Each thigh cuff of the suit hangs from the belt by a strap, which is adjusted in a ladder lock on the outside of the thigh. We need the piece that joins this lock to the cuff.

Take the point where the hanger's line crosses the cuff's closing strap as datum, and measure up the hanger.
- The lock's lower bar is at 78 mm: 4 mm in diameter, 27 mm wide, with its middle 4.8 mm above the mesh.
- The cuff's bound edge, 1.5 mm higher than the mesh, begins at about 55 mm.
- The closing strap is 25 mm wide and is sewn down across the datum, on top of your part.
- The hem is 25 mm below the datum, with 10 mm of binding.

The cuff weighs about 0.2 kg, so the steady load is only some 2 N, but the closing strap's root is sewn through your part too. Wet outdoor use. Two per suit, 6,000 a year.

The load is small, so the layout matters more than strength. Polyester webbing, 25 × 1.2 mm, fits the lock and forms a loop in which it can tilt.

I let the lower ply run on down the cuff, past the closing strap, to 14 mm below the datum. It stops only about 1 mm short of the hem's binding, and its front corner just meets the tape: the 28 mm that the program takes for the hem holds further forward, not on the hanger's line. That does no harm, as the tape's edge is only 0.5 mm thick. The closing strap's root is then sewn through webbing as well as mesh, and the two straps hold each other.

The upper ply returns from the bar and ends 24 mm above the datum, clear of the closing strap's 12.5 mm half-width. So there is only one ply under that strap. Three bar tacks through both plies and the cuff, 28, 37 and 46 mm above the datum, close the loop. Both plies step up over the bound edge before they reach the lock. The piece is a straight strip, hot cut to length.

CAD program (CadQuery, mm):

```python
"""Hanger anchor. It holds the hanger's ladder lock, and runs on down the side of the cuff, under the cuff's strap.
x runs up the hanger from a point 74 mm above the datum, and z outward from the face of the mesh."""

import math
import cadquery as cq

BINDING, BINDING_W = 1.5, 10  # how high a bound edge swells over the mesh, and how far the tape laps each face
WEB, WEB_W = 1.2, 25  # webbing
PLY = WEB + 0.1  # from one layer of webbing to the next
TACK = 38  # sewn length of a loaded end
EASY_BEND = 6  # radius of a strap's middle layer
CUFF_BAND_HALF = 28
HANGER_FOOT = 74
BAR_D, BAR_Z = 4, 3.3
BAR_WRAP = BAR_Z - WEB / 2


def bend(x, z, start, end):
    """A bend of the middle layer at the corner (x, z), from one heading to another: centre, signed radius, headings."""
    radius = math.copysign(EASY_BEND, end - start)
    middle, reach = (start + end) / 2, radius / math.cos((end - start) / 2)
    return x - reach * math.sin(middle), z + reach * math.cos(middle), radius, start, end


def on_bend(x, z, radius, heading, out):
    """The point of a bend where the strap has this heading, out to the right of its middle layer."""
    return x + (radius + out) * math.sin(heading), z - (radius + out) * math.cos(heading)


foot = BINDING_W + 4 - CUFF_BAND_HALF - HANGER_FOOT
tail = -TACK - 12
low = WEB / 2  # middle of the layer on the mesh
high = BINDING + PLY + WEB / 2  # middle of the upper layer over the binding
bar_z = BINDING + BAR_Z

ramp = math.atan2(BINDING, 7)
back = math.pi
lean = math.atan2(bar_z - high, BAR_D + 8) + math.asin(BAR_WRAP / math.hypot(BAR_D + 8, bar_z - high))

bends = [
    bend(-24, low, 0, ramp),
    bend(-17, BINDING + low, ramp, 0),
    (BAR_D, bar_z, BAR_WRAP, 0, back + lean),  # round the bar
    bend(-8, high, back + lean, back),
    bend(-17.5, high, back, back + ramp),
    bend(-24.5, PLY + low, back + ramp, back),
]

# out along one face of the webbing, and back along the other
profile = cq.Workplane("XZ").moveTo(foot, 0)
for x, z, radius, start, end in bends:
    profile = profile.lineTo(*on_bend(x, z, radius, start, WEB / 2)).threePointArc(
        on_bend(x, z, radius, (start + end) / 2, WEB / 2), on_bend(x, z, radius, end, WEB / 2)
    )
profile = profile.lineTo(tail, PLY + WEB).lineTo(tail, PLY)
for x, z, radius, start, end in reversed(bends):
    profile = profile.lineTo(*on_bend(x, z, radius, end, -WEB / 2)).threePointArc(
        on_bend(x, z, radius, (start + end) / 2, -WEB / 2), on_bend(x, z, radius, start, -WEB / 2)
    )

result = profile.lineTo(foot, WEB).close().extrude(WEB_W / 2, both=True)
```
